Datum: robot's centre on the floor; x rearward, z up, angles from dead ahead.
- Lower edge of a round robot's sliding front bumper. It closes the bumper from below, holds it down and limits its 4 mm rearward stroke.
- Bumper pillars: radius 158, at ±8, 37, 62 and 87°, ending at z 30.5, with holes for 2.2 mm screws.
- Bumper window: skirt at radius 162.5 to 163.6, down to z 33.
- Chassis: wall at radius 149.5. Ledges with undersides at z 33: y ±36 in front, out to x −152.9; and x −28 to 3 at both sides, out to |y| 154. Fixed stops at both sides from x 13, |y| 148 to 156, z 33 to 35.
- Floor sensors, 7 × 24: radius 149 ahead, 150.5 at ±75°; their view down stays open. Each sits in the middle of a chassis housing, 10.6 × 27.6, that stands out from the wall and reaches down to z 18.7.
- Side brushes: upright axes at x −89, y ±98.5, tops at z 9.7; with the bumper out, the strip stays out of a 52 mm circle round each.
- 15 mm sills pass beneath.
- Hits: 3 kg at 0.3 m/s.
- 50,000 a year.

A hit brings 0.5 × 3 × 0.3² = 0.14 J, so the strip needs toughness more than stiffness. It is ABS, injection moulded as one half ring with a wall of about 2 mm. Its inner edge is at z 22.6 and its lowest points, under the side shoes near x −20, are at z 22, 7 mm above a sill. From there it rises toward both ends.

Eight 7.8 mm bosses meet the pillars. The screw heads are sunk from below and leave 1.8 mm of plastic under each pillar. A rebate along the top edge takes the window's skirt, so the same screws trap the window.

Short ribs run 0.2 mm under the four ledges and keep the bumper from lifting. At each end a lug meets the side ledge at x 3, which stops the bumper going out. The strip's end wall, at x 9, meets the fixed stop after 4 mm going in.

The inner edge is cut away at the three sensors, with the stroke added to each cut-out, so a pressed bumper never covers them. It is also cut back round the side brushes; a pressed bumper comes up to 4 mm into their circles, but passes 13 mm above the brushes.

The model, in FreeCAD:

```python
"""Bumper strip."""

import math
import FreeCAD as App
import Part
from FreeCAD import Vector

SIDES = (-1, 1)


def polar(radius, angle):
    return radius * math.cos(math.radians(angle)), radius * math.sin(math.radians(angle))


def both(*places):
    """The places on the left side, then on the right."""
    return [(x, side * y) for side in SIDES for x, y in places]


DRAFT = 0.6
WALL = 2.0
SHUT_OFF = 3.5
SMALL_CLEAR = 2.5
SMALL_HEAD = 4.9
SEAM = 35.0
BUMPER_END = 9.0
BUMP = 4.0
PILLAR_Z, STRIP_SEAT = 30.5, 1.8
PILLARS = both(*[polar(158, 180 - a) for a in (8, 37, 62, 87)])
LEDGE_Y = 36.0
CLIFFS = [(149, 180), (150.5, 255), (150.5, 105)]
CLIFF = (7.0, 24.0)
BRUSH = (-89.0, 98.5)


def outline(corners):
    """A closed face in the XZ plane, from a sharp first corner; a later corner (x, z, r) is rounded."""
    points = [Vector(c[0], 0, c[1]) for c in corners]
    edges, last = [], points[0]
    for i in range(1, len(corners)):
        point = points[i]
        if len(corners[i]) == 3:
            radius = corners[i][2]
            back = (points[i - 1] - point).normalize()
            ahead = (points[(i + 1) % len(points)] - point).normalize()
            half = back.getAngle(ahead) / 2
            reach = radius / math.tan(half)
            start, end = point + back * reach, point + ahead * reach
            middle = point + (back + ahead).normalize() * (radius / math.sin(half) - radius)
            edges.append(Part.LineSegment(last, start).toShape())
            edges.append(Part.Arc(start, middle, end).toShape())
            last = end
        else:
            edges.append(Part.LineSegment(last, point).toShape())
            last = point
    edges.append(Part.LineSegment(last, points[0]).toShape())
    return Part.Face(Part.Wire(edges))


def taper(height, angle=DRAFT):
    return abs(height) * math.tan(math.radians(angle))


def prism(x0, x1, y0, y1, z0, z1):
    """A block from level z0 up to z1, narrowing by the draft angle on the way."""
    t = taper(z1 - z0)
    # a wedge narrows along Y, so it is drawn lying down and then stood up
    wedge = Part.makeWedge(x0, z0, -y1, -y1 + t, x0 + t, x1, z1, -y0, -y0 - t, x1 - t)
    return wedge.rotated(Vector(0, 0, 0), Vector(1, 0, 0), 90)


def pair(x0, x1, y0, y1, z0, z1):
    """The same block on the left side and on the right."""
    return [prism(x0, x1, *sorted((side * y0, side * y1)), z0, z1) for side in SIDES]


def turned(profile):
    """Revolves a profile (r, z), given by its corners, about the Z axis."""
    return outline(profile).revolve(Vector(0, 0, 0), Vector(0, 0, 1), 360)


def posts(places, diameter, z0, z1):
    """Round bosses or cores, of this diameter at z0 and drafted toward z1."""
    return [Part.makeCone(diameter / 2, diameter / 2 - taper(z1 - z0), z1 - z0, Vector(x, y, z0)) for x, y in places]


def rounds(places, diameter, z0, z1):
    return [Part.makeCylinder(diameter / 2, z1 - z0, Vector(x, y, z0)) for x, y in places]


def cliff(radius, angle):
    """The clearance round a cliff sensor, moved out to the radius and turned to the angle."""
    length = CLIFF[0] + 5 + 2 * BUMP * abs(math.cos(math.radians(angle)))
    width = CLIFF[1] + 5 + 2 * BUMP * abs(math.sin(math.radians(angle)))
    box = Part.makeBox(length, width, PILLAR_Z - 20, Vector(radius - length / 2, -width / 2, 20))
    box = box.makeFillet(2.5, [e for e in box.Edges if e.BoundBox.ZLength > 1])
    return box.rotated(Vector(0, 0, 0), Vector(0, 0, 1), angle)


STRIP_SECTION = [(154.5, 22.6), (159, 23.2, 4), (164.5, 27.5, 5), (164.8, SEAM), (154.5, SEAM)]


def strip_side(up):
    """The side view of the strip, which rises toward its ends, extruded across the whole width."""
    side = outline([
        (-170, 20),
        (-26, 20 + up),
        (BUMPER_END - up - taper(SEAM - 27.5 - up, SHUT_OFF), 27.5 + up),
        (BUMPER_END - up + taper(3, SHUT_OFF), SEAM + 3),
        (-170, SEAM + 3),
    ])
    side.translate(Vector(0, -170, 0))
    return side.extrude(Vector(0, 340, 0))


strip = turned(STRIP_SECTION).common(strip_side(0))
cavity = turned([
    (150, 24),
    (158.2, 25.2, 2.5),
    (162.4, 28.6, 3),
    (162.5, SEAM - 2.2),
    (163.75, SEAM - 2.2),
    (163.75, SEAM + 1),
    (150, SEAM + 1),
])
strip = strip.cut(cavity.common(strip_side(WALL)))

# screw bosses and ledge shoes
bosses = posts(PILLARS, 7.8, 22, PILLAR_Z)
bosses += pair(-160, -150.4, LEDGE_Y - 1.1, LEDGE_Y + 1.1, 22, SEAM - WALL - 0.2)
room = turned([(154.55, 23.6), (159, 24.2), (163.4, 28.4), (163.4, SEAM), (154.8, SEAM)])
room = room.common(strip_side(1))
bosses = bosses[0].multiFuse(bosses[1:]).common(room)
strip = strip.fuse(bosses).removeSplitter()

# shoes and stop lugs at both ends
shoes = pair(-20, BUMPER_END + 1, 149.9, 156, 22, SEAM)
lugs = shoes[0].fuse(shoes[1]).cut(strip_side(WALL))
lugs = lugs.multiFuse(
    pair(-16, BUMPER_END - 1, 149.9, 152.2, 22, SEAM - WALL - 0.2)
    + pair(BUMPER_END - 6.1, BUMPER_END - 1, 149.9, 152.2, 22, SEAM)
).removeSplitter()
lugs = lugs.common(strip_side(0))
strip = strip.fuse(lugs).removeSplitter()

cutters = [cliff(r, a) for r, a in CLIFFS]
cutters += posts(both(BRUSH), 52, 20, PILLAR_Z)
cutters += rounds(PILLARS, SMALL_CLEAR + 0.4, 20, SEAM)
cutters += posts(PILLARS, SMALL_HEAD + 0.4, 20, PILLAR_Z - STRIP_SEAT)
strip = strip.cut(cutters)

# seam at the front
seam = prism(-170, -150, -0.4, 0.4, 20, 28)
seam = seam.cut(turned([(r - 0.25, z + 0.3, *corner) for r, z, *corner in STRIP_SECTION]))
strip = strip.cut(seam).removeSplitter()

result = strip
Part.show(result)
```
